A ceramic lid has to be hinged and latched to its jar without holes or metal fittings in the ceramic. This part holds the lid, acts as both hinge pins and offers the latch a catch. It must also be the spring that keeps the lid pressed down, because fired pieces vary by several tenths of a millimetre.

Datum: lid axis, at the height of the lid's groove; x towards the latch.
- Groove: open outward, root diameter 71.5 mm, root radius 1.4 mm. The lid's beads above and below are 79 mm across.
- Hinge: 2.4 mm holes at x = −51.5, z = −21, in two upright ears. The ears' inner faces are at y = ±10.7, their outer faces at ±11.9.
- Latch: a 2.2 mm crossbar, straight for 12.9 mm, pulls down at x = 51, z = 0.2.

Pull when latched: 90 N at the latch and 130 N at the hinge. The kitchen is damp. 50,000 a year.

One 2.2 mm wire of 301 spring stainless does all three jobs, bent from hook to hook on a CNC bender. It is shown as it sits latched; unlatched, its hooks and catch stand higher, and that travel gives the pull.

The ring has a 37 mm radius at the wire's centre and hugs the groove until close to hinge and catch, or it would peel out under load. At the hinge, two legs 15 mm apart drop to hooks that turn outward through the ears and end at y = ±14. At the latch, both strands dip 2.3 mm and rise at 45° into a closed tongue, so the crossbar lies in a hollow and can't slip off. The tongue is 11.2 mm wide, inside the crossbar's straight.

All bends outside the ring share one 3.3 mm radius, for one tool. Each hinge strand carries 65 N × 16 mm on a section modulus of 1.05 mm³, about 1,000 MPa, so only hard spring wire will do.

CAD program (CadQuery, mm):

```python
"""Lid wire."""

from math import cos, radians, sin, tan
import cadquery as cq

LID_Z = 84
GROOVE_H = 6
BAND_Z = 69
HINGE_X = -51.5
WIRE_D, WIRE_BEND, RING_R = 2.2, 3.3, 37
DIP_X, LEG_LEAN, LEG_DROP = 41, 8, 1  # both ends slope down from DIP_X, as the latch pulls them
CATCH_X, CATCH_DROP, CATCH_TIP, CATCH_RISE = 52, 2.3, 6.5, 45
LEG_Y, HOOK_L, CATCH_Y = 7.5, 6.5, 4.5
RING_FROM, RING_TO = 13, 163  # the wire hugs the groove up to both ends, or it would peel out


def polar(r, angle):
    return cq.Vector(r * cos(radians(angle)), r * sin(radians(angle)))


def wire_path(half, radii):
    """A wire through the corners of one half, and back through their mirror images."""
    points = [cq.Vector(*p) for p in half + [(x, -y, z) for x, y, z in half[::-1]]]
    edges = []
    start = points[0]
    for before, corner, after, r in zip(points, points[1:], points[2:], radii + radii[::-1]):
        a, b = (before - corner).normalized(), (after - corner).normalized()
        half_angle = a.getAngle(b) / 2
        trim = r / tan(half_angle)
        arc_start, arc_end = corner + a * trim, corner + b * trim
        arc_mid = corner + (a + b).normalized() * (r / sin(half_angle) - r)
        edges.append(cq.Edge.makeLine(start, arc_start))
        edges.append(cq.Edge.makeThreePointArc(arc_start, arc_mid, arc_end))
        start = arc_end
    edges.append(cq.Edge.makeLine(start, points[-1]))
    return cq.Wire.assembleEdges(edges)


RING_Z = LID_Z + GROOVE_H
LEG_X = HINGE_X + (RING_Z - BAND_Z - LEG_DROP) * tan(radians(LEG_LEAN))


def lid_wire_path():
    """Hook, hinge leg, half ring and catch, about the middle of the ring, as they sit when latched."""
    def tangent_x(angle, y):
        return (RING_R - y * sin(radians(angle))) / cos(radians(angle))

    hook_z = BAND_Z - RING_Z
    ring = polar(RING_R / cos(radians(RING_TO - RING_FROM) / 2), (RING_TO + RING_FROM) / 2)
    tip = cq.Vector(CATCH_X, -CATCH_DROP) + polar(CATCH_TIP, CATCH_RISE)
    return wire_path([(HINGE_X, LEG_Y + HOOK_L, hook_z), (HINGE_X, LEG_Y, hook_z), (LEG_X, LEG_Y, -LEG_DROP), (-DIP_X, LEG_Y, 0),
                      (tangent_x(RING_TO, LEG_Y), LEG_Y, 0), ring.toTuple(), (tangent_x(RING_FROM, CATCH_Y), CATCH_Y, 0), (DIP_X, CATCH_Y, 0),
                      (CATCH_X, CATCH_Y, -CATCH_DROP), (tip.x, CATCH_Y, tip.y)], [WIRE_BEND] * 4 + [RING_R] + [WIRE_BEND] * 4)


path = lid_wire_path()

wire = (
    cq.Workplane("XZ", origin=(HINGE_X, LEG_Y + HOOK_L, BAND_Z - RING_Z))
    .circle(WIRE_D / 2)
    .sweep(path)
)

result = wire
```
